Inside a robot tool changer, a ring-shaped spring pushes a turning lock plate away from a fixed flange and so clamps the tool. It sits round a 25.94 mm journal, in a plate recess 29.8 mm wide and 0.75 mm deep. Measured from the recess floor, the flange is 0.86 mm away unlocked, 0.78 mm locked and 0.75 mm in overload. We want about 300 N unlocked and 390 N locked, within 40 N. The spring is greased and works at every tool change. The yearly need is 1,000.

There is under 2 mm of radial room and less than a millimetre of height, which rules out coils. A single conical disc gives hundreds of newtons over a few tenths.

I make it 29.3 mm outside, 26.4 mm inside and 0.7 mm thick, with a free height of 1.03 mm. It is then pressed by 0.17 mm unlocked and 0.25 mm locked. Flat, it measures 0.7 mm, so even the 0.75 mm overload gap never crushes it solid. The 0.5 mm of play in the recess lets it widen as it flattens.

In overload the ring tilts by 0.28 / 1.45 = 0.19 rad. Counting half the thickness and half the cone's mean height, the stress at the inner edge is about 0.19 × (0.35 + 0.095) / 13.2 × 206,000 = 1,300 MPa, so the steel must be hardened: 42CrMo4, turned from tube, then quenched and tempered to 48 to 52 HRC, where it yields at about 1,500 MPa. In its usual quenched and tempered state it yields at about 900 MPa, and the spring would set. On the hardened spring, free height is held to 0.02 mm and thickness to 0.01 mm, because both set the load: it grows with the cube of the thickness, so 0.01 mm changes it by 4%. The first springs go on a load cell to confirm both forces.

CAD program (build123d, mm):

```python
"""Clamp spring. A disc spring at its free height; fitted, it is pressed flatter."""

from build123d import *

CLAMP_D, CLAMP_BORE, CLAMP_T, CLAMP_FREE = 29.3, 26.4, 0.7, 1.03  # 300 N open, 390 N locked; free height within 0.02

cone = CLAMP_FREE - CLAMP_T
with BuildPart() as spring:
    with BuildSketch(Plane.XZ):
        Polygon((CLAMP_BORE / 2, cone), (CLAMP_D / 2, 0), (CLAMP_D / 2, CLAMP_T), (CLAMP_BORE / 2, CLAMP_FREE), align=None)
    revolve(axis=Axis.Z)

result = spring.part
```
